In a small robot's head, one part must hold the display in place, pass a 70 N thumb press on the screen to the circuit board behind, and guard a soft battery. From the middle of the head's width and height, 14.5 mm behind its face (x right, y rear, z up, mm), the 27x27 display board is centred at z=-2 with its rear face at y=-10.1, has components within x=±9.5 and a 12 wide flex round its lower edge; the circuit board's front face is at y=-2.48 and its lower edge, left of x=13.8, at z=-8, and 5 mm bosses join the two levels at (±16.5,11.5), (-16.5,-5) and (16.5,-11.5). The battery slides in from the rear on a shelf at z=-16.4, fills x=-20.7 to 10.8 from y=-7.4 back, is 6 thick and swells by 0.8; leads must leave at the top, two more run down behind the display, and 2 mm foam pads are available. Make 150 a year.

The press has to bypass the components on the display's back, so two rails, 3 mm wide, stand behind its side edges from x = 10.5 to 13.5 mm. They are 7.4 mm deep and stop 0.2 mm short of the display, so tightening the circuit board cannot clamp it. A foam pad in each rail has 1.4 mm of space and takes up the play.

Half collars with 0.25 mm clearance ride on the four bosses and locate the part without screws of its own. Between the rails it is open at the top for the leads.

Below, a hood forms the battery's front stop, 2.5 mm thick, and its sides and roof, 1.2 mm thick. It leaves 0.8 mm above the pouch and passes 0.4 mm under the circuit board's edge. A relief 1.2 mm deep in its front clears the flex and the two leads.

It is a PETG print made on its front face: rails, collars and hood stand upright, and the relief and foam seats are short bridges.

CAD program (CadQuery, mm):

```python
"""Retainer. A U, open at the top for the leads. Foam in its rails holds the display on its pads; a press on the screen comes through the rails to the board's screws."""

import cadquery as cq

HEAD_H = 40
HEAD_D = 31
FACE_Y = -14.5
BACK_Y = FACE_Y + HEAD_D
WALL = 2
FIT = 0.25  # a side, where pieces push into a print
ROOM = 0.3  # a side, round boards and glass
LEAD_IN = 0.3
INNER_Z = HEAD_H / 2 - WALL
WINDOW_RIM = 1.2
PORT_Y = 0.7
OLED_W, OLED_T, OLED_Z = 27, 1.2, -2
GLASS_T = 1.7
GLASS_Y = FACE_Y + WINDOW_RIM + ROOM  # the glass hangs clear of the rim
OLED_Y = GLASS_Y + GLASS_T
OLED_BACK_Y, OLED_LOW = OLED_Y + OLED_T, OLED_Z - OLED_W / 2
USB_H = 3.16
PCB_T = 1.6
MAIN_TOP_Y = PORT_Y - USB_H / 2
MAIN_SEAT_Y = MAIN_TOP_Y - PCB_T
SCREW_X = 16.5
SCREW_Z = 11.5
SCREW_LOW_Z = -5
BOARD_SCREWS = [(-SCREW_X, SCREW_LOW_Z), (SCREW_X, SCREW_Z)]
COVER_SCREWS = [(-SCREW_X, SCREW_Z), (SCREW_X, -SCREW_Z)]
SCREWS = BOARD_SCREWS + COVER_SCREWS
BOSS_D = 5
CELL_L = 27
CELL_W = 20
CELL_T = 6
CELL_END_L = 4.5
CELL_X, CELL_Y = -2.7, 2.6
CELL_ROOM, CELL_SWELL = 0.5, 0.8
SHELF_H = 1.6
CELL_Z = SHELF_H - INNER_Z
POUCH_LEFT, POCKET_RIGHT = CELL_X - CELL_L / 2 - CELL_ROOM, CELL_X + CELL_L / 2 + CELL_ROOM
POCKET_LEFT, POCKET_FRONT, POCKET_TOP = POUCH_LEFT - CELL_END_L, CELL_Y - CELL_W / 2, CELL_Z + CELL_T + CELL_SWELL
POCKET_LEAD = 0.6
RETAINER_T, RETAINER_H, HOOD_L = 1.2, 7.4, 13
RETAINER_Y = MAIN_SEAT_Y - RETAINER_H  # 0.2 behind the display, so that the screws never clamp it
RAIL_X, RAIL_W = 10.5, 3
RELIEF_W, RELIEF_H = 14, 1.2  # for the display's flex and the sounder's leads
HOOD_LEFT, HOOD_RIGHT = POCKET_LEFT - RETAINER_T, POCKET_RIGHT + RETAINER_T
FOAM_L = 9
FOAM_GAP = 1.4
RAIL_FOAM_Z = 3  # between the collars


def across(y):
    """The plane parallel to the face at y: sketch in x and z; extrusions run forward."""
    return cq.Workplane("XZ", origin=(0, y, 0))


def lead_in(plane, width, height, size=LEAD_IN):
    """The chamfer at the mouth of a rectangular opening that runs in along the plane's z."""
    return (
        plane.rect(width + 2 * size, height + 2 * size)
        .workplane(offset=size)
        .rect(width, height)
        .loft(combine=True)
    )


def block(x0, x1, y0, y1, z0, z1):
    return cq.Workplane("XY", origin=(x0, y0, z0)).box(x1 - x0, y1 - y0, z1 - z0, centered=False)


retainer = (
    across(RETAINER_Y)
    .pushPoints(SCREWS)
    .circle(BOSS_D / 2 + FIT + RETAINER_T)
    .extrude(-RETAINER_H)
    .intersect(block(-SCREW_X, SCREW_X, RETAINER_Y, MAIN_SEAT_Y, -HEAD_H / 2, HEAD_H / 2))
)
for x in (-RAIL_X - RAIL_W, RAIL_X):
    retainer = retainer.union(block(x, x + RAIL_W, RETAINER_Y, MAIN_SEAT_Y, OLED_LOW, OLED_LOW + OLED_W))
# a web from the lower left collar to the hood
retainer = retainer.union(block(-SCREW_X, -RAIL_X, RETAINER_Y, MAIN_SEAT_Y, POCKET_TOP, SCREW_LOW_Z))
retainer = retainer.union(
    block(HOOD_LEFT, HOOD_RIGHT, RETAINER_Y, RETAINER_Y + HOOD_L, OLED_LOW, POCKET_TOP + RETAINER_T)
)
retainer = retainer.cut(across(RETAINER_Y).pushPoints(SCREWS).circle(BOSS_D / 2 + FIT).extrude(-RETAINER_H))
for x, z in SCREWS:
    retainer = retainer.cut(
        cq.Workplane(
            obj=cq.Solid.makeCone(
                BOSS_D / 2 + FIT + LEAD_IN,
                BOSS_D / 2 + FIT,
                LEAD_IN,
                pnt=cq.Vector(x, RETAINER_Y, z),
                dir=cq.Vector(0, 1, 0),
            )
        )
    )

# The cell's pocket, open below and to the rear; its front wall is the stop
retainer = retainer.cut(block(POCKET_LEFT, POCKET_RIGHT, POCKET_FRONT, BACK_Y, OLED_LOW, POCKET_TOP))
mouth = across(RETAINER_Y + HOOD_L).center((POCKET_LEFT + POCKET_RIGHT) / 2, POCKET_TOP - CELL_T)
retainer = retainer.cut(lead_in(mouth, POCKET_RIGHT - POCKET_LEFT, 2 * CELL_T, POCKET_LEAD))

# Relief behind the display's flex, and a seat for a foam pad in each rail
relief = (
    cq.Workplane("XY", origin=(0, RETAINER_Y, OLED_LOW))
    .polyline(
        [
            (-RELIEF_W / 2, 0),
            (RELIEF_W / 2, 0),
            (RELIEF_W / 2 - RELIEF_H, RELIEF_H),
            (-RELIEF_W / 2 + RELIEF_H, RELIEF_H),
        ]
    )
    .close()
    .extrude(POCKET_TOP + RETAINER_T - OLED_LOW)
)
foam = (
    across(OLED_BACK_Y + FOAM_GAP)
    .center(0, RAIL_FOAM_Z)
    .rect(2 * (RAIL_X + RAIL_W), FOAM_L + 2 * FIT)
    .extrude(FOAM_GAP)
)
retainer = retainer.cut(relief).cut(foam)

result = retainer
```
